We need 1,000 main springs a year for a left prosthetic foot, each running from the shank clamp to the toes. Measured back from the toe tips and up from the floor, its front face lies on a flat seat that leans back 3 degrees, with an M10 bolt at 187/122 mm and an M8 at 186/99 mm; the seat's lower edge bears 28.5 mm below the M10, and a second spring is clamped behind. Lower down it rests on a plane that rises 12 degrees rearward through 99/21 mm, and it ends at 34.5/7.8 mm in two sole pockets for tips 12 mm wide, 11.5 mm each side of the centreline. Each step puts 1,470 N up on the tips, rarely 2,940 N, while the sole pulls them back with about 2.1 kN per 1,470 N; each side of the forefoot must yield by itself, and the toes should give about 25 mm at 1,230 N.

Bending stores the energy, so this is a carbon and epoxy leaf with its fibres along the length, cured in a matched tool, then trimmed, slit and drilled.

In the clamp, shear between the plies decides. The toe load prises with 1,470 × 151 / 28.5 = 7.8 kN. At 12 mm thick and 36 mm wide, 330 mm² remain beside the M8's hole. Even alone the leaf has 1.5 × 7,800 / 330 = 35 MPa, under the 40 I allow for repeated load.

Below the clamp it must flex. It runs out to 8.7 mm in the bend, 7.1 mm at the bend's lower end and about 3 mm at the tips, following the falling moment.

A 0.8 mm slit parts the forefoot and ends in a 4 mm relief hole at 147.5 mm. There the sole's pull, 25 mm below the leaf, leaves 113 N m of the 166, which strains the leaf by 0.47%. Twice the load gives 0.94%, of the 1.2% it bears in compression.

The part in FreeCAD (millimetres):

```python
"""Forefoot spring. Y runs back from the toe tips and Z up from the floor.

The attachment spring is the second one, clamped behind. It runs forward under this leaf, with a liner between,
to the midfoot joint, where the heel's spring is screwed on. The pyramid, above the clamp, joins the foot to the leg.
"""

import FreeCAD as App
import Part
from FreeCAD import Vector
from math import cos, radians, sin, tan

LEAN = 3                    # the shank leans back while the heel has no block under it
DOME_AT = (175.3, 151)      # y, z of the pyramid's foot
SLOPE = 12                  # of the midfoot joint
MIDFOOT_AT = (100.5, 14.2)  # y, z of the attachment spring's lower front edge
LEAF_W = 36
FORE_SHANK_T = 12
JOINT_T = 6                 # the attachment spring, along the slope
SHANK_Y, SHANK_TOP = 13, -13.5   # their front and top, from the pyramid's foot
THROAT_AT, THROAT_ANGLE, THROAT_T = (189, 69), 105, 9.2
THROAT_R, ANKLE_R, ANKLE_BACK_R = 50, 20, 27
RUN_OUT = 10                # degrees at which the forefoot spring's build-up runs out along the throat
INSTEP_AT, INSTEP_ANGLE = (100, 26.5), 13.5
TIP_AT, TIP_ANGLE, TIP_R = (34.5, 7.8), 5, 25   # upturned end of the prongs
FORE_TOP_W, FORE_SHOULDER = 31, -36
CORNER_R = 2                # at the leaf's top
LINER_T = 1
SLIT_W, RELIEF_D, RELIEF_Y = 0.8, 4, 147.5
PRONG_X, PRONG_TIP_W, PRONG_R = 11.5, 12, 1
PRONG_W = LEAF_W - 2 * PRONG_X
PRONG_Y, CROTCH_Y, CROTCH_R = 52, 62.5, 1.4
END_DISTANCE, BOLT_SPACING = 15, 22.5   # from the leaves' tops to the upper bolt, and on to the lower one
UPPER = dict(z=SHANK_TOP - END_DISTANCE, hole=10.5)
LOWER = dict(z=UPPER["z"] - BOLT_SPACING, hole=8.5)
BOLTS = (UPPER, LOWER)
SHANK = App.Placement(Vector(0, *DOME_AT), App.Rotation(Vector(1, 0, 0), -LEAN))
MIDFOOT = App.Placement(Vector(0, *MIDFOOT_AT), App.Rotation(Vector(1, 0, 0), SLOPE))
SHANK_PLANE = SHANK * App.Placement(Vector(0, 0, 0), App.Rotation(Vector(1, 0, 0), 90))
SIDE_VIEW = App.Placement(Vector(0, 0, 0), App.Rotation(Vector(1, 1, 1), 120))   # x, y become Y, Z
SEAM = SHANK_Y + FORE_SHANK_T


def way(angle):
    return Vector(cos(radians(angle)), sin(radians(angle)), 0)


def beside(line, distance):
    """The parallel, so far to the left."""
    return Vector(*line[0]) + way(line[1] + 90) * distance, line[1]


def meet(a, b):
    across = way(b[1] + 90)
    start = Vector(*a[0])
    return start + way(a[1]) * ((Vector(*b[0]) - start).dot(across) / way(a[1]).dot(across))


def upright(y):
    return (y, 0), 90


def corner(a, b, radius=0):
    point = meet(a, b)
    return point.x, point.y, radius


def corners(*sides):
    """Corners (x, y, radius) of a closed outline, from its sides: (line, radius at its end)."""
    return [corner(a, b, r) for (a, r), (b, _) in zip(sides, sides[1:] + sides[:1])]


def both_sides(half):
    return half + [(-x, y, r) for x, y, r in reversed(half) if x]


def rounded(points):
    """For each corner (x, y, radius): the start, middle and end of its arc."""
    arcs = []
    for k, (x, y, r) in enumerate(points):
        p = Vector(x, y, 0)
        if not r:
            arcs.append((p, None, p))
            continue
        a, b = ((Vector(q[0], q[1], 0) - p).normalize() for q in (points[k - 1], points[(k + 1) % len(points)]))
        half, inward = a.getAngle(b) / 2, (a + b).normalize()
        centre = p + inward * (r / sin(half))
        arcs.append((p + a * (r / tan(half)), centre - inward * r, p + b * (r / tan(half))))
    return arcs


def outline(points):
    """The face inside corners (x, y, radius)."""
    arcs, edges = rounded(points), []
    for (start, middle, end), following in zip(arcs, arcs[1:] + arcs[:1]):
        if middle is not None:
            edges.append(Part.Arc(start, middle, end).toShape())
        edges.append(Part.LineSegment(end, following[0]).toShape())
    return Part.Face(Part.Wire(edges))


def prism(points, amount):
    """The outline, extruded so far to each side of XY."""
    return outline(points).translated(Vector(0, 0, -amount)).extrude(Vector(0, 0, 2 * amount))


SHANK_FRONT, SHANK_MIDDLE = (beside((DOME_AT, 90 - LEAN), -y) for y in (SHANK_Y, SEAM))
SHANK_END = beside((DOME_AT, -LEAN), SHANK_TOP)
THROAT = (THROAT_AT, THROAT_ANGLE)
THROAT_MIDDLE = (beside(THROAT, -THROAT_T)[0], THROAT_ANGLE - RUN_OUT)
INSTEP = (INSTEP_AT, INSTEP_ANGLE)
JOINT = (MIDFOOT_AT, SLOPE)
TIP, TIP_END = (TIP_AT, TIP_ANGLE), (TIP_AT, SLOPE + 90)
FORE_PROFILE = corners(
    (TIP_END, 0), (TIP, TIP_R), (beside(JOINT, JOINT_T + LINER_T), ANKLE_BACK_R), (THROAT_MIDDLE, THROAT_R),
    (SHANK_MIDDLE, 0), (SHANK_END, 0), (SHANK_FRONT, THROAT_R), (THROAT, ANKLE_R), (INSTEP, 0))


def along_slope(point):
    """How far a point of the side view lies behind the front end of the midfoot joint."""
    return (Vector(*point) - Vector(*MIDFOOT_AT)).dot(way(SLOPE))


TIP_S = along_slope(TIP_AT)
PRONG_S, CROTCH_S, RELIEF_S = (along_slope(meet(INSTEP, upright(y))) for y in (PRONG_Y, CROTCH_Y, RELIEF_Y))
FORE_PLAN = both_sides([(LEAF_W / 2, 150, 0), (LEAF_W / 2, PRONG_S, 0), (PRONG_X + PRONG_TIP_W / 2, TIP_S, PRONG_R),
                        (PRONG_X - PRONG_TIP_W / 2, TIP_S, PRONG_R), (PRONG_X - PRONG_W / 2, PRONG_S, 0), (0, CROTCH_S, CROTCH_R)])
FORE_EDGE = [(LEAF_W / 2, FORE_SHOULDER), (FORE_TOP_W / 2, SHANK_TOP)]


def shank_cuts(edge):
    """What is cut from a J leaf's shank, seen from the front: both edges and the bolt holes."""
    corner_off = [(*edge[0], 0), (*edge[1], 0), (edge[1][0], 0, 0), (LEAF_W, 0, 0)]
    side = prism(corner_off, 40)
    cuts = [side, side.mirror(Vector(0, 0, 0), Vector(1, 0, 0))]
    for bolt in BOLTS:
        cuts.append(Part.makeCylinder(bolt["hole"] / 2, 80, Vector(0, bolt["z"], -40)))
    return [cut.transformed(SHANK_PLANE.toMatrix()) for cut in cuts]


def top_corners(leaf):
    to_shank = SHANK.inverse()
    edges = []
    for edge in leaf.Edges:
        centre = to_shank.multVec(edge.CenterOfMass)
        if abs(centre.z - SHANK_TOP) < 0.01 and abs(centre.x) > FORE_TOP_W / 4:
            edges.append(edge)
    return edges


leaf = prism(FORE_PROFILE, LEAF_W / 2).transformed(SIDE_VIEW.toMatrix())
leaf = leaf.cut(shank_cuts(FORE_EDGE)).removeSplitter()
leaf = leaf.makeFillet(CORNER_R, top_corners(leaf))
leaf = leaf.common(prism(FORE_PLAN, 150).transformed(MIDFOOT.toMatrix())).removeSplitter()
relief = Part.makeCylinder(RELIEF_D / 2, 20, Vector(0, RELIEF_S, 0))
slit = Part.makeBox(SLIT_W, RELIEF_S - TIP_S, 20, Vector(-SLIT_W / 2, TIP_S, 0))
leaf = leaf.cut(relief.fuse(slit).transformed(MIDFOOT.toMatrix())).removeSplitter()

result = leaf
Part.show(result)
```
